Two banks of coin trays hang side by side in a cabinet, and this upright wall divides them and carries the inner side of each. Fifty a year.

Take the cabinet's front as datum for depth. Top and bottom boards are 214 apart. Each has a housing 12.2 wide and 6 deep, from depth 30 to 420, with 3 mm corner radii at the front. The bay faces must lie 15 apart, and the housing is in line with the left one, within 0.1. A 3 mm lipping covers the front edge, from depth 30 to 33. The back panel's face is at 416.

Each face takes thirteen runners, 4 high and 383 long, let in 3, from depth 33 to 416. Their pitch is 16.4, with the middle one 108.75 above the bottom board. A full tray puts about 7 N on each runner.

Sheet thickness varies between deliveries, and acid vapour would tarnish the coins.

Twenty-six runners at 7 N make about 180 N, which is little for a wall of this size. What matters is that it stays flat and fits its housings. I use 15 mm plywood, routed from both faces and sealed with water-based acrylic to keep its acids from the coins.

The upper and lower edges carry tongues 12 thick, flush with the left face, with a 3 mm shoulder on the right. They are cut with the machine's zero on the table, so a thick or thin sheet still gives a 12 mm tongue for the 12.2 housing. Each tongue goes in 5.5 of the 6 mm, and the shoulder seats before the tongue bottoms.

The board starts at depth 33. Its square tongue thus stays clear of the housing's round front corners, and the lipping covers them.

The runner slots are 4.2 high and 3 deep and run right through from front to rear. Opposite slots leave 9 mm of wood between them.

CAD program (FreeCAD, mm):

```python
"""Partition, lying on its left face.

x is the depth from the cabinet's front. y is the height from the cabinet's underside, 18 below the bottom board's upper face. The right face is at z = 0.
"""

import FreeCAD as App
import Part
from FreeCAD import Vector

DEPTH = 430
HEIGHT = 250
BOARD = 18
PARTITION, LIPPING = 15, 3  # thicknesses
FIT = 0.2  # room for glue
PLAY = 0.5  # between a tongue's end and the housing's floor
HOUSING = 6
BACK, BACK_INSET = 6, 8
PARTITION_TONGUE = 12
INNER_H = HEIGHT - 2 * BOARD
BAY_FRONT, BAY_REAR = 30, DEPTH - BACK_INSET - BACK
PARTITION_FRONT = BAY_FRONT + LIPPING
TRAYS, PITCH = 13, 16.4
TRAY_H = 15.5
RUNNER_H = 4
RUNNER_IN = 3
RUNNER_L = BAY_REAR - PARTITION_FRONT
GUIDE_TOP = TRAY_H - 4
RUNNER_Z = HEIGHT / 2 - TRAY_H / 2 + GUIDE_TOP - RUNNER_H / 2  # the middle one


def row(count, pitch, middle=0):
    return [middle + (i - (count - 1) / 2) * pitch for i in range(count)]


def strip(width, thickness, middle, bottom):
    corner = Vector(PARTITION_FRONT, middle - width / 2, bottom)
    return Part.makeBox(RUNNER_L, width, thickness, corner)


RUNNER_ZS = row(TRAYS, PITCH, RUNNER_Z)

partition = strip(INNER_H, PARTITION, HEIGHT / 2, -PARTITION).fuse(
    strip(INNER_H + 2 * (HOUSING - PLAY), PARTITION_TONGUE, HEIGHT / 2, -PARTITION)
)
for bottom in (-RUNNER_IN, -PARTITION):
    grooves = [strip(RUNNER_H + FIT, RUNNER_IN, z, bottom) for z in RUNNER_ZS]
    partition = partition.cut(grooves)

result = partition.removeSplitter()
Part.show(result)
```
